Four corner uprights hold up the equipment tower of a field robot, which makes 8 a year.

Datum: the foot of the upright, on the tower's floor.
- A rail, 40 x 40, lies across the top, with its underside at 407.
- End plates, sills and a shelf beam are welded to the sides. The shelf beam lies between 133 and 173.
- A side cabinet is screwed to the outer face with M5 screws on the centre line at 30, 150 and 260. A latch uses two more at 315 and 340. The screws go in from outside, and nobody can reach behind them once the tower is welded.
- Load: 1.3 kN downward, jolts included, and the pull of the cabinet.
- The space for the upright is 45 x 45.
- It stands outdoors in damp air.

The screws decide this part more than the load does. They need threads in the upright itself, as no nut can be held behind it.

Square tube, 40 x 40 x 5, of S235 is sawn to 407. Its 5 mm wall gives an M5 thread six turns; a 3 mm wall would give fewer than four. The section of about 640 mm² carries 1.3 kN at 2 MPa, so strength would have allowed a far thinner wall. The 40 mm width matches the rail above, and its flat sides take the welds of the end plate and the shelf beam without any fitting. The sill butts against the post and is just as wide, but the post's corners are rounded to 10 mm, so the sill's side walls end 3 to 10 mm short of it. Each of these gaps is filled with weld metal from the root out, with no rod laid in it: across the sill's 3 mm wall it is only about 15 mm² in section. This is done before the end plate goes on, and the weld is ground flush on that side.

Five holes are tapped in one wall only, at 30, 150, 260, 315 and 340 from the foot. The opposite wall stays whole. The ends are cut square and have no other work on them, so the post is one saw setting and one row of threads.

CAD program (build123d, mm):

```python
"""Post. It lies along x about its middle: the foot is at x = -203.5, and the tapped outer face looks towards +z.

The constants that end in _Z are heights above the ground.
"""

from build123d import *

PLATE = 5
FLOOR_Z = 775
BASE_Z = FLOOR_Z + PLATE
TUBE = 40
SHOULDER_Z = 1227
LATCH_SCREW_Z = (1095, 1120)
BOX_SCREW_Z = (810, 930, 1040)


def box_section(width, height, wall, radius=None):
    radius = radius or 2 * wall
    with BuildSketch(mode=Mode.PRIVATE) as section:
        RectangleRounded(width, height, radius)
        RectangleRounded(width - 2 * wall, height - 2 * wall, radius - wall, mode=Mode.SUBTRACT)
    return section.sketch


def holes(points, diameter, plane=Plane.XY, depth=None):
    """Drills the part being built: right through, or to a depth from the plane."""
    with Locations(*[plane * Pos(p) for p in points]):
        Hole(diameter / 2, depth)


POST_L = SHOULDER_Z - TUBE - BASE_Z
POST_Z = BASE_Z + POST_L / 2
POST_HOLES = [z - POST_Z for z in BOX_SCREW_Z + LATCH_SCREW_Z]
size = TUBE
wall = PLATE
length = POST_L
top = POST_HOLES
diameter = 5

with BuildPart() as tube:
    extrude(Plane.YZ * box_section(size, size, wall), length / 2, both=True)
    if top:
        holes([(x, 0) for x in top], diameter, Plane.XY.offset(size / 2), wall + 1)

result = tube.part
```
